- Splits the flow from a spray tank between two pumps on a drone, and houses the strainer that protects them.
- Datum: the crossing of the axes; x along both pumps, y toward the tank.
- The pump mouths lie at x = ±37.6 mm and the tank's spout at y = 37.6. All have 27 mm bores.
- 31 x 2 mm O-rings seal each joint in a 1.6 mm gap.
- Screwed collars draw the joints together; their halves on this side have 36 x 2 mm right-hand threads.
- Strainer: a steel cylinder 29.6 mm across and 57.5 long, in line with the tank's spout. It must come out by hand, away from the tank, with the pumps in place. A cap with the same thread closes that way, its floor at y = -37.6.
- Up to 35 litres a minute in all, pesticide and fertilizer.
- 20,000 a year.

Chemicals and threads that are opened often point to glass-filled polypropylene. The tee is injection moulded with a slide in each port, and its four threads are cut afterwards.

- All four arms end 36 mm from the middle: 37.6 less the O-ring's 1.6 mm gap. Each carries 11 mm of thread.
- The strainer enters through the foot and stops on a step at y = 20, where the bore narrows to about 27 mm. From that step to the cap's floor is 57.6 mm, so the strainer has 0.1 mm free.
- Its bore widens from 29.8 mm at the step to 30.9 at the foot. The slide draws out, and the strainer finds its way in.
- Liquid enters the strainer from the tank and leaves through its sides, so dirt stays inside and comes out with it.
- The 27 mm side bores carry 17.5 litres a minute each at 0.5 m/s.
- The trade-off is the foot: under its thread only about 1.3 mm of wall remains, so the cap is for hand tightening.

The part in CadQuery (millimetres):

```python
"""Pump tee. x along the pumps, y toward the tank; the strainer comes out through its foot."""

import math
import cadquery as cq

BOTH = (1, -1)
PORT_D = 36
PORT_BORE = 27
TEE_ARM = 36
PORT_SEAL = 1.6
STRAINER_LENGTH = 57.5


def turned(profile):
    """The solid of revolution of (radius, y) points about the y axis."""
    return cq.Workplane("XY").polyline(profile).close().revolve(360, (0, 0, 0), (0, 1, 0))


STRAINER_SEAT = STRAINER_LENGTH + 0.1 - TEE_ARM - PORT_SEAL
TEE_THROAT = [(0, STRAINER_SEAT), (PORT_BORE / 2 - 0.2, STRAINER_SEAT), (PORT_BORE / 2, TEE_ARM), (0, TEE_ARM)]
TEE_FOOT = [(0, -TEE_ARM), (PORT_BORE / 2 + 1.95, -TEE_ARM), (PORT_BORE / 2 + 1.4, STRAINER_SEAT), (0, STRAINER_SEAT)]
stock = 0

r = PORT_D / 2 + stock
part = turned([(0, -TEE_ARM), (r, -TEE_ARM), (r, -20.1), (20, -20), (20, 20), (r, 20.1), (r, TEE_ARM), (0, TEE_ARM)])
part = part.union(cq.Workplane("YZ").circle((PORT_D + 0.2) / 2).extrude(21.6, both=True))
part = part.union(cq.Workplane("YZ").circle(r).extrude(TEE_ARM, both=True))

for room in (TEE_THROAT, TEE_FOOT):
    part = part.cut(turned(room))

tip = PORT_BORE / 2 - TEE_ARM * math.tan(math.radians(0.6))
for s in BOTH:
    port = (
        cq.Workplane("XY")
        .polyline([(s * TEE_ARM, 0), (s * TEE_ARM, PORT_BORE / 2), (0, tip), (0, 0)])
        .close()
        .revolve(360, (0, 0, 0), (1, 0, 0))
    )
    part = part.cut(port)

result = part
```
